A coil inserting tool has 24 slender guide bars round its axis. This part steadies them in front of their housing. Datum: the housing's front face, z outward, mm.

The bars' backs lie within a circle of 103.8 mm and run on to z 145, where the stator seats. The bars are keyed in the housing out to radius 56; the keys end at z 0 and must not creep forward. A 15 kg stator rests on the bars beyond the part and loads them sideways with 127 N.

The housing is 140 mm across and has six M5 threads, 13 deep, on radius 61.5, at 30 degrees and every 60 from there. Coils hang on the bars in front, so keep at least 55 mm of them bare. Six coil leads, up to 2.5 mm thick, need a place at 0 degrees and every 60.

Enamelled wire rubs on it all day. 60 a year.

I make it a sleeve 84 mm long, which leaves 61 mm of bar bare. The bore is 104.1 mm, so the bars are backed with less than 0.2 mm of clearance, provided that the sleeve sits central. Its screw holes let it shift 0.25 mm each way, so it is centred on the bars before the screws are tightened. The rear face covers their key ends and holds them in.

Outside it is 135 mm across at the foot and tapers to 124 mm, with a 4 mm radius at the front, so that wire slides off. Screws as long as the sleeve would stretch and stand in the coils' way. Six flutes 10 mm wide run down to a 14 mm foot instead, and the M5 heads sit there. They leave 4.4 mm of wall to the bore. Six grooves 3.2 mm wide take the leads.

The flutes and grooves cut through the front radius. Left sharp, their edges and the bore's front edge would scrape the enamel off the wire, so all of them have a 0.5 mm radius, polished after the spark erosion. The taper starts at the rear face, so that no kink breaks the radius along the grooves.

It is turned from 42CrMo4 and hardened against the wire. The bore is then ground, and flutes and grooves are finished by spark erosion, which doesn't mind the hardness.

CAD program (CadQuery, mm):

```python
"""Tool nose."""

import cadquery as cq

CLEAR = {3: 3.4, 4: 4.5, 5: 5.5, 6: 6.6, 8: 9, 10: 11, 12: 13.5}
GUIDE_R = 52
HOUSING_Z = 121
NOSE_Z = 205
NOSE_SCREW_R = 61.5
NOSE_FOOT = 14
NOSE_FLUTE = 10
WIRE_R = 0.5  # on the edges that wire rubs on

length = NOSE_Z - HOUSING_Z

nose = (
    cq.Workplane("XZ")
    .polyline([
        (GUIDE_R + 0.05, 0),
        (67.5, 0),
        (62, length),
        (GUIDE_R + 0.05, length),
    ])
    .close()
    .revolve(360, (0, 0, 0), (0, 1, 0))
    .faces(">Z")
    .edges(cq.selectors.RadiusNthSelector(-1))
    .fillet(4)
    .faces(">Z")
    .edges(cq.selectors.RadiusNthSelector(0))  # the bore's
    .fillet(WIRE_R)
)

flutes = (  # over each screw
    cq.Workplane("XY", origin=(0, 0, NOSE_FOOT))
    .polarArray(NOSE_SCREW_R + NOSE_FLUTE, 30, 360, 6)
    .slot2D(3 * NOSE_FLUTE, NOSE_FLUTE)
    .extrude(length)
    .faces("<Z")
    .edges()
    .fillet(0.6)
)
nose = nose.cut(flutes)

slot = (  # for the coil leads
    cq.Workplane("XY")
    .box(10, 3.2, length, centered=(False, True, False))
    .translate((60, 0, 0))
    .edges("|Z and <X")
    .fillet(0.5)
)
for k in range(6):
    nose = nose.cut(slot.rotate((0, 0, 0), (0, 0, 1), 60 * k))

# From one edge of each flute and groove, the radius runs on round its whole mouth
nose = nose.faces(">Z").edges(cq.selectors.RadiusNthSelector(0)).fillet(WIRE_R)
for k in range(6):  # each groove is turned to the x axis in its turn
    lip = nose.edges(cq.selectors.NearestToPointSelector((60, 0, length)))
    nose = lip.fillet(WIRE_R).rotate((0, 0, 0), (0, 0, 1), 60)

screw_holes = (
    cq.Workplane("XY")
    .polarArray(NOSE_SCREW_R, 30, 360, 6)
    .circle(CLEAR[5] / 2)
    .extrude(NOSE_FOOT)
)
nose = nose.cut(screw_holes)

result = nose
```
